One shaft carries everything that turns in a servo motor at 3000 rpm. Distances run back from the motor's mounting face:

- output end 9 x 20 mm with a 3 x 3 x 16 key, starting 2.5 mm in front of the face
- seal lips on 11 mm, within the first 5 mm
- front bearing, bore 12, from 8 to 16, held both ways
- magnet rotor, bore 14, from 25 to 79, with a 2 x 2 x 8 key at its front
- brake hub, bore 12, from 86.8 to 95.8, 4 x 4 x 8 key
- rear bearing, bore 10, from 115.6 to 123.6
- resolver, bore 8, from 127 to 143, 2 x 2 x 8 key in line with the rotor's, with an M8 x 1 nut behind
- encoder coupling, bore 6, from 148 to 153.5, set screw

The output end bears 76 N across at its middle, 39 N inwards and 1.35 N m. Yearly: 400.

The parts slide on from both ends, so the diameters rise toward one 16 mm collar, from 16 to 25 mm behind the mounting face. Front bearing and magnet rotor both stop against it. A circlip in an 11.5 mm groove holds the bearing's other side.

The stress is low. At the root of the 9 mm end, bending gives 76 N x 10 mm / 71.6 mm3 = 11 MPa and the torque 1350 N mm / 143 mm3 = 9.4 MPa of shear, together sqrt(11^2 + 3 x 9.4^2) = 20 MPa. The seal decides the steel instead, since its land must be hardened against wear. I use 42CrMo4, turned, with the bearing, brake and rotor seats ground. The seal's land is plunge-ground after hardening, as turning marks would carry oil past the lip.

Seats that grip are 0.03 mm over for rotor and brake hub and 0.005 mm for the bearings. The lengths before the rear bearing, brake and rotor seats are 0.2 mm smaller, so each part is pressed only over its own seat. A 1.2 mm long taper leads the seal's lip onto its land.

All keyways lie on one line, which ties the resolver's zero to the magnets.

The model, in build123d:

```python
"""Shaft, along z with the output end up. z = 0 lies 215 mm behind the motor's mounting face, so the shaft runs from z = 60.5 to 237.5."""

from build123d import *

SLIP = 0.02  # a shaft under a hub that slides on
ROTOR_GRIP = 0.03  # the ground shaft over the H7 bores of rotor and brake hub: 0.007 at the least
BEARING_GRIP = 0.005  # k5 seats
LEAD = 0.5  # lead-in chamfers
EDGE = 0.3  # broken edges
SMALL_KEY = (2, 8, 1.2)  # DIN 6885: width, length, depth in the shaft; one clocks the magnets and one the resolver
ENCODER_L = 46
REAR_L = 24
BLOCK_L = 37
HOUSING_L = 101
FLANGE_T = 7
Z_REAR = ENCODER_L
Z_BLOCK = Z_REAR + REAR_L
Z_HOUSING = Z_BLOCK + BLOCK_L
Z_SHIELD = Z_HOUSING + HOUSING_L
Z_FACE = Z_SHIELD + FLANGE_T
PILOT_L = 2.5
FRONT_BEARING = (12, 28, 8)  # 6001
REAR_BEARING = (10, 26, 8)  # 6000
FRONT_SEAT_AT = -1  # the bearing's shoulder, from the flange's underside
SEAL_BORE = 11
SHAFT_CLIP_GROOVE = 11.5
SHAFT_CLIP_SLOT = 1.1
SHEETS = 96
SHEET_T = 0.5
STACK_AT = 32  # from the housing's rear face
STACK_L = SHEETS * SHEET_T
Z_STACK = Z_HOUSING + STACK_AT
ROTOR_SEAT_D = 14
END_RING_T = 3
RESOLVER_SEAT_L = 15.5
REAR_SEAT_AT = 20
BRAKE_FACE_AT = 30
WAVE_H = 1.4
Z_REAR_BEARING = Z_BLOCK + REAR_SEAT_AT + WAVE_H
Z_BRAKE = Z_BLOCK + BRAKE_FACE_AT
BRAKE_L = 23
BRAKE_FLANGE_T = 2
DISC_T = 2.5
HUB_BORE = 12
HUB_L = 9
HUB_CLEAR = 0.7
HUB_KEY = (4, 8, 2.5)
DISC_AT = BRAKE_L - BRAKE_FLANGE_T - DISC_T
Z_HUB = Z_BRAKE + DISC_AT + HUB_CLEAR
RESOLVER_L = 16
RESOLVER_FRONT = 2.5
RESOLVER_BORE = 8
Z_RESOLVER = Z_BLOCK + RESOLVER_SEAT_L + RESOLVER_FRONT - RESOLVER_L
OLDHAM_HUB_L = 5.5
SHAFT_END_D, SHAFT_END_L, END_KEY = 9, 20, (3, 16, 1.8)
SEAL_NOSE, SEAL_LAND_L, COLLAR_D, RELIEVED = (9.6, 1.2), 8, 16, 0.2
NUT_PITCH = 1
NUT_T = 4
THREAD_L = 6
RELIEF_D = 6.5
RELIEF_W = 1.5
TAIL_D, TAIL_L, TAIL_FLAT = 6, 6.5, (0.5, 4)
Z_THREAD = Z_RESOLVER - NUT_T - NUT_PITCH
Z_SHAFT = Z_THREAD - TAIL_L
Z_COLLAR = Z_STACK + STACK_L + END_RING_T
Z_FRONT_BEARING = Z_SHIELD + FRONT_SEAT_AT - FRONT_BEARING[2]
Z_SHOULDER = Z_FACE + PILOT_L
Z_TIP = Z_SHOULDER + SHAFT_END_L
Z_END_KEY, Z_FLAT = Z_TIP - SHAFT_END_L / 2, Z_THREAD - OLDHAM_HUB_L / 2


def section(points):
    """Half a section to revolve about z, from (diameter, z) corners."""
    with BuildSketch(Plane.XZ) as half:
        with BuildLine():
            Polyline(*[(d / 2, z) for d, z in points], close=True)
        make_face()
    return half.sketch


def annulus(inner, outer, z0, z1):
    return section([(inner, z0), (outer, z0), (outer, z1), (inner, z1)])


def shaft_steps():
    """(diameter, height at which it ends), from the tail up to the collar and from the tip down to it."""
    clip = Z_FRONT_BEARING + FRONT_BEARING[2]
    rear = [(TAIL_D - SLIP, Z_THREAD), (RESOLVER_BORE, Z_THREAD + THREAD_L + RELIEF_W), (RESOLVER_BORE - SLIP, Z_RESOLVER + RESOLVER_L),
            (REAR_BEARING[0] - RELIEVED, Z_REAR_BEARING), (REAR_BEARING[0] + BEARING_GRIP, Z_REAR_BEARING + REAR_BEARING[2]),
            (HUB_BORE - RELIEVED, Z_HUB), (HUB_BORE + ROTOR_GRIP, Z_HUB + HUB_L), (ROTOR_SEAT_D - RELIEVED, Z_STACK - END_RING_T), (ROTOR_SEAT_D + ROTOR_GRIP, Z_COLLAR)]
    front = [(SHAFT_END_D, Z_SHOULDER), (SEAL_BORE - SLIP, Z_SHOULDER - SEAL_LAND_L), (FRONT_BEARING[0] - SLIP, clip), (FRONT_BEARING[0] + BEARING_GRIP, Z_FRONT_BEARING), (COLLAR_D, Z_COLLAR)]
    return rear, front


def shaft_contour(steps, start, way):
    """(diameter, z) corners of a row of steps from a free end, each with its lead-in."""
    points, last = [], 0
    for d, end in steps:
        rise = (d - last) / 2
        if start == Z_SHOULDER:
            points += [(SEAL_NOSE[0], start), (d, start + way * SEAL_NOSE[1])]
        elif rise > 2 * EDGE:
            lead = EDGE if last else LEAD
            points += [(d - 2 * lead, start), (d, start + way * lead)]
        else:
            points += [(d, start + way * LEAD * (rise > SLIP))]
        points += [(d, end)]
        start, last = end, d
    return points


SHAFT_GROOVES = [(RELIEF_D, Z_THREAD + THREAD_L, RELIEF_W), (SHAFT_CLIP_GROOVE, Z_FRONT_BEARING + FRONT_BEARING[2], SHAFT_CLIP_SLOT)]
KEYWAYS = [(SHAFT_END_D, Z_END_KEY, *END_KEY), (HUB_BORE, Z_HUB + HUB_L / 2, *HUB_KEY),
           (ROTOR_SEAT_D, Z_STACK + STACK_L - SMALL_KEY[1] / 2, *SMALL_KEY), (RESOLVER_BORE, Z_RESOLVER + RESOLVER_L - SMALL_KEY[1] * 3 / 4, *SMALL_KEY)]

rear, front = shaft_steps()
with BuildPart() as shaft:
    revolve(section([(0, Z_SHAFT), *shaft_contour(rear, Z_SHAFT, 1), *shaft_contour(front, Z_TIP, -1)[::-1], (0, Z_TIP)]), Axis.Z)
    for d, z, width in SHAFT_GROOVES:
        revolve(annulus(d, COLLAR_D, z, z + width), Axis.Z, mode=Mode.SUBTRACT)
    for d, z, width, length, deep in KEYWAYS:
        with BuildSketch(Plane.YZ.offset(d / 2 - deep)):
            with Locations((0, z)):
                SlotOverall(length, width, rotation=90)
        extrude(amount=d, mode=Mode.SUBTRACT)
    with Locations((TAIL_D - TAIL_FLAT[0], 0, Z_FLAT)):
        Box(TAIL_D, TAIL_D, TAIL_FLAT[1], mode=Mode.SUBTRACT)

result = shaft.part
```
